- Drives the two hoist chains of a robot's lift, on top of its mast.
- Datum: midway between the two sprockets, positions along the axis in mm.
- Worm gearbox: hollow hub, bore 35, from -188 to -68. It carries the shaft at about -128.
- Sprockets: bore 35, hubs from -57 to -3 and from 3 to 57.
- Outboard ball bearing: bore 35, inner ring from 83.5 to 126.5.
- All three hubs have keyways for 10 x 8 parallel keys.
- An M12 screw with a large washer bears on the gearbox hub's outer face.
- Load: 3.2 kN downward at each sprocket. Torque is 220 N·m in service and 375 N·m in an emergency stop, shared equally by the sprockets.
- Quantity: 300 a year.

Every bore is 35 mm, so the shaft is 35 mm throughout, except for a collar 45 mm in diameter and 6 mm wide that fills the gap between the sprockets. Each sprocket slides on from its own end and stops against the collar, which sets the chain spacing.

Bending is greatest at the sprocket nearer the gearbox: 2.9 kN × 98 mm = 284 N·m. With the key seat cut away and 375 N·m of torque, the combined stress is about 115 MPa, which C45 bears well.

The keys settle the seat lengths. A 100 mm key in the gearbox and 50 mm keys in the sprockets bear 79 and 89 MPa in an emergency stop. All three seats lie in one line, for one milling set-up.

The shaft is turned from bright bar. It ends at -187, 1 mm inside the hub, so the washer bears on the hub. With the 11 mm between the gearbox hub and the nearer sprocket's hub left empty, the screw would have nothing to pull against, and tightening would drag the shaft 1 mm along until its end met the washer. A shoulder can't fill that gap, as the sprocket has to slide past. The lift head's designer is therefore asked for a steel spacer ring, 35 mm in bore, 42 mm outside and 11 mm long, slid on after the sprocket and before the gearbox key is fitted; the screw then clamps hub, ring and sprocket against the collar. The ring turns in the 48 mm slot of the chain hood, 3 mm clear all round. Both ends are tapped M12, 24 mm deep.

CAD program (OpenSCAD, mm):

```openscad
// Head shaft.

$fn = 96;

WORM_Y = -128;
HEAD_D = 35;
HEAD_COLLAR = 45;
HEAD_ENDS = [-187, 135];
HEAD_KEY = 10;
SPROCKET_L = 54;
CHAIN_Y = 30;
SPROCKET_Y = CHAIN_Y - SPROCKET_L / 2;
HEAD_KEYS = [[WORM_Y, 100], [-CHAIN_Y, 50], [CHAIN_Y, 50]];  // middle, length: about 50 MPa on their flanks at the rated torque
PITCH = 1.75;  // M12
TAP_DRILL = 10.3;
KEY = [8, 5];  // DIN 6885: height, depth in the shaft
LEAD = 1;  // lead-in on each end and shoulder
eps = 0.01;


// Blind tapped hole that goes down from the origin; the tap drill runs three pitches deeper.
module tapped(d, depth) {
    translate([0, 0, -depth])
        cylinder(d = d, h = depth + eps);
    translate([0, 0, -depth - 3 * PITCH])
        cylinder(d = TAP_DRILL, h = depth + 3 * PITCH + eps);
}


// The round-ended seat of a key on the +x side of a shaft along z.
module key_seat(shaft, key, middle, length) {
    translate([shaft / 2 - KEY[1], 0, middle])
        rotate([90, 0, 90])
            linear_extrude(KEY[0])
                hull()
                    for (side = [-1, 1])
                        translate([0, side * (length - key) / 2])
                            circle(d = key);
}


// the end screw clamps gearbox hub, spacer ring (35 x 42 x 11, a separate piece) and sprocket against the collar
module stepped() {
    r = HEAD_D / 2;
    collar = HEAD_COLLAR / 2;
    rotate_extrude()
        polygon([
            [0, HEAD_ENDS[0]],
            [r - LEAD, HEAD_ENDS[0]],
            [r, HEAD_ENDS[0] + LEAD],
            [r, -SPROCKET_Y],
            [collar - LEAD, -SPROCKET_Y],
            [collar, -SPROCKET_Y + LEAD],
            [collar, SPROCKET_Y - LEAD],
            [collar - LEAD, SPROCKET_Y],
            [r, SPROCKET_Y],
            [r, HEAD_ENDS[1] - LEAD],
            [r - LEAD, HEAD_ENDS[1]],
            [0, HEAD_ENDS[1]]
        ]);
}


difference() {
    stepped();
    for (k = HEAD_KEYS)
        key_seat(HEAD_D, HEAD_KEY, k[0], k[1]);
    translate([0, 0, HEAD_ENDS[0]])
        rotate([180, 0, 0])
            tapped(12, 24);
    translate([0, 0, HEAD_ENDS[1]])
        tapped(12, 24);
}
```
